Design the helmet of a toy robot's head: it gives the head its brow and crest and covers the top of the seam between the skull's halves. In mm, with z up from the floor, x from the robot's middle and y toward its back from the shoulders' axis, the skull's top is at z 212.5 and its seam at y 2.5. At z 204 the skull is 38.6 wide and reaches 30.3 ahead of the seam and 20.3 behind it. Two 3.9 holes lie on the seam at x ±7, open to the top. Round ear drums, 25.6 across, are centred at y 2.5, z 197.5 and reach out to x ±25; they must stay in view, as must a visor whose upper edge is at z 204.6 in the middle. The whole robot may be 260 high. It falls from 0.9 m, often on its head. Yearly need: 100,000.

Because the helmet is what lands first, I make it one closed ABS shell with walls of about 1.5 mm, without separate crest or ear guards that could break off. It is moulded upright and parts along its lower edge. Solid ear guards would be 3 to 3.7 mm thick and show sink marks. Two walls of 1.5 mm would leave 0.7 mm at most for a core between them, so the hollow widens into the guards from below, and only a 1.5 mm skin is left on their outside.

That edge does most of the fitting. Over the ears it runs at z 210.9, 0.6 mm above the drums, then turns down behind them to z 199.5. In front it drops to about z 207, so the brow shades the visor but leaves its middle free. The crest stands 1.9 mm up and is hollowed from below, which keeps the wall even and avoids sink marks. The top ends at z 230.

Inside, the hollow clears the skull by 1 mm or more all round, so the program's cut at 0.06 mm from the skull only shapes the lower ends of the pegs' ribs. Two 3.7 mm pegs enter the holes by 2 mm. As these lie on the seam, the pegs also tie the skull's halves together once they are cemented.

On plain pegs the helmet would rest on nothing: in a fall on the head only their cement would carry the blow, until the edge strikes the ear drums, which taper outward, about 1 mm lower. So each peg is a cross of two ribs, 8 mm across, which reaches down from the crown and stands on the skull's top with 0.06 mm for the cement; only its middle, 3.7 mm across, runs on into the hole. A full round end there would jut out up to 1.3 mm under the open corners of the cross, and lock the helmet on the mould's core. A blow that crushes the ribs' feet still ends on the drums. The ribs are 0.8 mm thick at the foot and 1.1 mm at the crown, which also spares the crown the sink marks of two solid 4 mm pegs.

The model, in build123d:

```python
"""Helmet. Brow, crest and ear guards in one shell, on two pegs."""

import math
from bisect import bisect
from functools import cache
from itertools import accumulate
from build123d import *

WALL = 1.5
DRAFT, SHELL_DRAFT, PIN_DRAFT = 1, 1.5, 0.8
FAR = 60
HEAD_Y = 2.5
HEAD_Z = 180.5
HEAD_TOP = 212.5
HEAD_AT = ("front", -HEAD_Y)
HEAD = (HEAD_AT, (2.5, "flat"), (2, "flat"), (HEAD_Z, -16, 16, 21, 15, (1.8, 2.3)), (187, -18, 18, 27, 18.5, (1.7, 2.3)), (194, -19, 19, 30, 20, (1.65, 2.3)),
        (204, -19.3, 19.3, 30.3, 20.3, (1.65, 2.3)), (HEAD_TOP, -18.6, 18.6, 28, 19, (1.65, 2.3)))
HELMET = (HEAD_AT, None, (6.5, "crown"), (197, -22.4, 22.4, 39.5, 23.5, (1.7, 2.3)), (207, -21.9, 21.9, 34.6, 22.8, (1.7, 2.3)), (212.5, -20.7, 20.7, 30.3, 21.2, (1.8, 2.3)),
          (217, -18.4, 18.4, 26.3, 19, (1.9, 2.2)), (227.6, -15, 15, 21.3, 15.8, 2))
HELMET_EDGE = ((-46, 203), (-34, 207), (-27, 209.6), (-15, 210.9), (15.3, 210.9, 10.5), (15.8, 199.5), (30, 199.5))
EAR_GUARD, EAR_GUARD_X = ((-7, 208), (-1, 214.6, 6), (18.2, 214.6, 14), (18.87, 196), (0, 196)), 22.9
CREST, CREST_H = ((0, -42), (5.5, -42), (7, -25, 30), (11, -4, 40), (9.5, 28), (0, 28)), 1.9
CREST_PANEL = ((0, -27), (2, -27), (5, -23), (5.5, -4), (4, 14), (0, 14))
HELMET_PEGS, HELMET_PEG_D = ((-7, HEAD_Y), (7, HEAD_Y)), 3.7
PEG_RIB, RIB_DRAFT = (8, 0.8), 0.5  # length and thickness, at the skull's top, of the two crossed ribs that make a peg
CUT, KEEP = Mode.SUBTRACT, Mode.INTERSECT


def lean(degrees):
    return math.tan(math.radians(degrees))


def arch(row, side, slope, skew, sunk):
    """Half a section as a spline: it stands on the parting, and leans in by the draft."""
    u0, v0, u1, v1 = row[:4]
    high, n = (row[4] + sunk, row[6]) if side > 0 else (row[5] + sunk, row[7])
    half = math.hypot(u1 - u0, v1 - v0) / 2
    across = Vector(u1 - u0, v1 - v0).normalized()
    up, tip = Vector(-across.Y * skew, across.X * skew, side), min(slope * high, 0.6 * half)
    power = [2 / (n + row[8] * (k < 120)) for k in range(241)]
    rise = [math.sin(k * math.pi / 240) ** power[k] if 0 < k < 240 else 0 for k in range(241)]
    fine = [((half - tip * r) * math.copysign(abs(c := math.cos(k * math.pi / 240)) ** power[k], c), high * r) for k, r in enumerate(rise)]
    run = [0, *accumulate(map(math.dist, fine, fine[1:]))]
    spots = [(bisect(run, s := run[-1] * k / 16) - 1, s) for k in range(1, 16)]
    flat = [fine[0], *([p + (q - p) * (s - run[i]) / (run[i + 1] - run[i]) for p, q in zip(fine[i], fine[i + 1])] for i, s in spots), fine[-1]]
    middle = Vector((u0 + u1) / 2, (v0 + v1) / 2, -side * sunk)
    ways = [(up * high * way - across * tip).normalized() * (run[-1] / 16) for way in (1, -1)]
    return Edge.make_spline([middle + across * s + up * h for s, h in flat], ways, parameters=list(range(17)), scale=False)


def closing(row, depth, how):
    """Rows that close an end over depth: as a "dome", a shallow "crown", or "flat" with an edge of that radius."""
    u0, v0, u1, v1, plus, minus, *full = row
    half = math.hypot(u1 - u0, v1 - v0) / 2
    du, dv, out = (u1 - u0) / half / 2, (v1 - v0) / half / 2, []
    for f in (0.1, 0.25, 0.4, 0.55, 0.7, 0.85, 0.95, 1) if how != "flat" else (0.3, 0.7, 1):
        on = depth * (f * f if how == "crown" else 1 - math.sqrt(1 - f * f))
        a, p, m = (s * f if how != "flat" else s - abs(depth) * (1 - f) for s in (half, plus, minus))
        u, v = (u0 + u1) / 2 - dv * on, (v0 + v1) / 2 + du * on
        out.append((u - du * a, v - dv * a, u + du * a, v + dv * a, p, m, *full))
    return out


def even(rows, count):
    """Rows at even steps, on curves through the given ones that never overshoot."""
    steps = [max(math.dist(a[:2], b[:2]), math.dist(a[2:4], b[2:4]), *(math.hypot(b[1] - a[1], b[i] - a[i]) for i in (4, 5))) for a, b in zip(rows, rows[1:])]
    rates = [[(q - p) / h for p, q in zip(a, b)] for a, b, h in zip(rows, rows[1:], steps)]
    slopes = [rates[0], *([2 * p * q / (p + q) if p * q > 0 else 0 for p, q in zip(a, b)] for a, b in zip(rates, rates[1:])), rates[-1]]
    ends, out = [0, *accumulate(steps)], []
    for i in range(count):
        k = min(bisect(ends, s := ends[-1] * i / (count - 1)), len(steps)) - 1
        t, h = (s - ends[k]) / steps[k], steps[k]
        out.append([(1 + 2 * t) * (1 - t) ** 2 * a + t * (1 - t) ** 2 * h * p + t * t * (3 - 2 * t) * b + t * t * (t - 1) * h * q for a, b, p, q in zip(rows[k], rows[k + 1], slopes[k], slopes[k + 1])])
    return out


@cache
def body(form, side=0, inset=0.0, sunk=0.0):
    """A smooth solid through the form's rows, less inset all round. side 1 or -1: the half over or under the parting, reaching sunk past it."""
    at, start, end, *given = form
    rows = []
    for v, u0, u1, plus, minus, n, *fuller in given:
        (v0, v1), full = v if isinstance(v, tuple) else (v, v), n if isinstance(n, tuple) else (n, n)
        rows.append((u0, v0, u1, v1, plus, minus, *full, sum(fuller)))
    laid = []
    for k, r in enumerate(rows):
        a, b, across = rows[max(k - 1, 0)], rows[min(k + 1, len(rows) - 1)], Vector(r[2] - r[0], r[3] - r[1]).normalized()
        runs = [Vector(b[i] - a[i], b[i + 1] - a[i + 1]) for i in (0, 2)]
        p, q = (across * (inset / abs(across.cross(t.normalized()).Z)) for t in runs)
        step = abs(across.cross(runs[0] + runs[1]).Z) / 2
        shift = Vector(-across.Y, across.X) * ((k == 0) * (inset if start else -inset) - (k == len(rows) - 1) * (inset if end else -inset))
        laid.append((r[0] + p.X + shift.X, r[1] + p.Y + shift.Y, r[2] - q.X + shift.X, r[3] - q.Y + shift.Y, *(r[i] - inset * math.hypot(1, (b[i] - a[i]) / step) for i in (4, 5)), *r[6:]))
    first = closing(laid[0], max(start[0] - inset, 0.5), start[1]) if start else laid[:1]
    last = closing(laid[-1], -max(end[0] - (min(inset, 0) if end[1] == "crown" else inset), 0.5), end[1])[::-1] if end else laid[-1:]
    rows, sections = even(first + laid[1:-1] + last, 4 * len(given) + 10), []
    for k, r in enumerate(rows):
        a, b = rows[max(k - 1, 0)], rows[min(k + 1, len(rows) - 1)]
        step = max(math.hypot(b[0] + b[2] - a[0] - a[2], b[1] + b[3] - a[1] - a[3]) / 2, 0.01)
        slope = lean(SHELL_DRAFT) * min(max(math.dist(a[:2], b[:2]), math.dist(a[2:4], b[2:4])) / step, 4)
        skew = lean(DRAFT) * (1 - 2 * k / (len(rows) - 1)) * abs(side)
        sections.append(Wire([arch(r, s, slope, skew, sunk) for s in ([side] if side else [1, -1])]))
    if side:
        skin = Shell.make_loft(sections).faces()[0]
        rails = [e for e in skin.edges() if abs((e @ 0.5).Z + side * sunk) < 1e-3]
        bows = [e for e in skin.edges() if e not in rails]
        chords = [Edge.make_line(e @ 0, e @ 1) for e in bows]
        solid = Solid(Shell([skin, Face(Wire(rails + chords)), *(Face(Wire([e, c])) for e, c in zip(bows, chords))])).fix()
    else:
        solid = Solid.make_loft(sections)
    return solid.moved(view(at).location)


def view(at, level=0.0):
    """The plane that outlines are drawn on: "front" (x, z), "side" (y, z) or "top" (x, y), or one of them with its offset."""
    name, offset = (at, 0) if isinstance(at, str) else at
    return {"front": Plane.XZ, "side": Plane.YZ, "top": Plane.XY}[name].offset(offset + level)


def both(points):
    """A symmetric outline from its right half."""
    return (*points, *((-p[0], *p[1:]) for p in points[::-1] if p[0]))


def rect(u0, u1, v0, v1, r=0):
    return ((u0, v0, r), (u1, v0, r), (u1, v1, r), (u0, v1, r))


def outline(points, grow=0.0):
    """A closed wire through (u, v) or (u, v, corner radius), grown all round."""
    at = [Vector(*p[:2]) for p in points]
    turn = math.copysign(1, sum(a.cross(b).Z for a, b in zip(at, at[1:] + at[:1])))
    corners = []
    for k, p in enumerate(at):
        a, b = (p - at[k - 1]).normalized(), (at[(k + 1) % len(at)] - p).normalized()
        p += Vector((a + b).Y, -(a + b).X) * (turn * grow / (1 + a.dot(b)))
        if len(points[k]) > 2 and points[k][2]:
            half = math.radians(a.get_angle(b)) / 2
            r = max(points[k][2] + grow * turn * math.copysign(1, a.cross(b).Z), 0.1)
            corners.append((p - a * r * math.tan(half), p + (b - a).normalized() * r * (1 / math.cos(half) - 1), p + b * r * math.tan(half)))
        else:
            corners.append((p,))
    edges = []
    for c, d in zip(corners, corners[1:] + corners[:1]):
        edges += [Edge.make_three_point_arc(*c)] if len(c) > 1 else []
        edges.append(Edge.make_line(c[-1], d[0]))
    return Wire(edges)


def stack(at, *levels):
    """A solid through outlines at rising levels: (level, points) or (level, points, grow)."""
    return Solid.make_loft([outline(*rest).moved(view(at, level).location) for level, *rest in levels], ruled=True)


def prism(points, at, root, tip, draft=DRAFT, grow=0.0, true_at=None):
    """An outline drawn from root to tip, narrowing by the draft; it has its sizes at true_at, or at the root."""
    gain = lambda level: grow - lean(draft) * (level - (root if true_at is None else true_at)) * math.copysign(1, tip - root)
    return stack(at, (root, points, gain(root)), (tip, points, gain(tip)))


def peg(centre, d, at, root, tip, draft=0.0):
    """A round pin of diameter d at its root."""
    plane, r = view(at, root), d / 2
    plane = Plane(plane.from_local_coords(centre), plane.x_dir, plane.z_dir * math.copysign(1, tip - root))
    return Solid.make_cone(r, r - lean(draft) * abs(tip - root), abs(tip - root), plane) if draft else Solid.make_cylinder(r, abs(tip - root), plane)


def helmet_line(rise=0.0):
    """All that lies under the helmet's edge."""
    return prism((*HELMET_EDGE, (30, 190), (-46, 190)), "side", -FAR, FAR, 0, rise)


@cache
def helmet_skin(inset=0.0):
    with BuildPart() as part:
        add(body(HELMET, 0, inset - CREST_H))
        add(prism(both(CREST), "top", 190, 240, 4, -inset, 222), mode=KEEP)
        add(body(HELMET, 0, inset))
        if inset <= 0:
            add(helmet_line(inset), mode=CUT)
    return part.part


def ear_guard(inset=0.0):
    """A slab whose ends are the ear guards; it reaches below the helmet's edge, so that their hollow is open there."""
    return prism(EAR_GUARD, "side", -FAR, FAR, 0, -inset) & prism(rect(-EAR_GUARD_X, EAR_GUARD_X, -FAR, FAR), "top", 195, 220, 2, -inset)


with BuildPart() as part:
    add(helmet_skin())
    add(ear_guard().cut(helmet_line()))
    add(body(HELMET, 0, -CREST_H - 0.5) & prism(both(CREST_PANEL), "top", 215, 240, 3, true_at=226))
    add([helmet_skin(WALL), ear_guard(WALL)], mode=CUT)
    add([prism(rect(x - a / 2, x + a / 2, y - b / 2, y + b / 2), "top", HEAD_TOP - 3, 235, -RIB_DRAFT, true_at=HEAD_TOP) & helmet_skin(WALL / 2) for x, y in HELMET_PEGS for a, b in (PEG_RIB, PEG_RIB[::-1])])
    # The ribs stand on the skull, and only their middle enters its holes, so that the core draws straight down
    add(body(HEAD, 0, -0.06).cut(*(peg(p, HELMET_PEG_D, "top", HEAD_TOP - 2, HEAD_TOP + 1, -PIN_DRAFT) for p in HELMET_PEGS)), mode=CUT)

result = part.part
```
